- Three short leads are plugged into the underside of a robot's waist drive on the bench. This part holds them together while the drive is lowered into its column, and afterwards.
- Datum: the drive's flat underside, with two M3 threads 10 mm apart, 40 mm from the drive's axis.
- The sockets sit 40 to 52 mm from the axis, on other sides of it. The leads, 110 to 130 mm long, meet at a tie point 97 mm below the face.
- From there they run straight down as a 6 mm bundle, about 10 mm to one side of the screws' line.
- Column: Ø149 inside, below a Ø120 bore through which the drive and this part are lowered.
- Pull: 20 N downward.
- Indoors; 100 a year.

The tie point hangs far below the drive, so the part is a long bent strip: 22 mm wide, 108 high, of 1.5 mm stainless steel. Laser cutting and one bend need no tooling at 100 a year, and tumbling rounds the edges beside the leads.

Two 3.4 mm holes in the foot stop it from turning, which a single screw would not do surely with so long an arm. The upright stands 6 mm from the screws, and the bundle lies on its outer side.

The bundle runs along the strip, so the tie must cross it. Two slots, each 4 wide and 8 high, leave a 6 mm bridge between them at 97 mm, and the tie closes round bridge and bundle.

The 20 N pull acts 10.6 mm from the screws. That is 212 N mm on a foot with 15 mm of width left beside its holes, or 37 MPa.

The model, in build123d:

```python
"""Lead hanger, drawn upside down: z = 0 is the face on the drive's underside, midway between the screws, and z points down the column."""

from build123d import *

CLEAR = {2: 2.4, 2.5: 2.9, 3: 3.4, 4: 4.5, 5: 5.5, 6: 6.6, 8: 9, 12: 14}
BRACKET_OFF = 6
BRACKET_TOE = 4.5
SUPPORT_SLOT = (4, 8)
SUPPORT_BRIDGE = 6
HANGER = (22, 1.5, 108)
HANGER_HOLES = ((5, 0), (-5, 0))
HANGER_TIE = 97


def turned(profile, plane=Plane.XY):
    """A solid of revolution about the plane's z, from (r, z) corners."""
    with BuildPart() as part:
        with BuildSketch(Plane(plane.origin, x_dir=plane.x_dir, z_dir=-plane.y_dir)):
            with BuildLine():
                Polyline(*profile, close=True)
            make_face()
        revolve(axis=Axis(plane.origin, plane.z_dir))
    return part.part


def tube(outside, inside, z0, z1, plane=Plane.XY):
    return turned([(inside / 2, z0), (outside / 2, z0), (outside / 2, z1), (inside / 2, z1)], plane)


def spots(points, z=0, plane=Plane.XY):
    """Places on a face, each with its z pointing out of the material."""
    return [plane.location * Pos(x, y, z) for x, y in points]


def drill(places, d, depth):
    add([tube(d, 0, -depth, 0).moved(place) for place in places], mode=Mode.SUBTRACT)


HANGER_SLOTS = [(s * (SUPPORT_BRIDGE + SUPPORT_SLOT[0]) / 2, HANGER_TIE) for s in (1, -1)]
size = HANGER
toe = BRACKET_TOE
off = BRACKET_OFF
holes = HANGER_HOLES
hole_d = CLEAR[3]
slots = HANGER_SLOTS
slot = SUPPORT_SLOT

w, t, h = size
with BuildPart() as part:
    with BuildSketch(Plane.YZ) as section:
        Polygon((-toe, 0), (off + t, 0), (off + t, h), (off, h), (off, t), (-toe, t), align=None)
        fillet(section.vertices().sort_by_distance((off, t))[0], t)
        fillet(section.vertices().sort_by_distance((off + t, 0))[0], 2 * t)
    extrude(amount=w / 2, both=True)
    with Locations(*((x, off, z) for x, z in slots)):
        Box(slot[0], 4 * t, slot[1], mode=Mode.SUBTRACT)
    drill(spots(holes, t), hole_d, t)

result = part.part
```
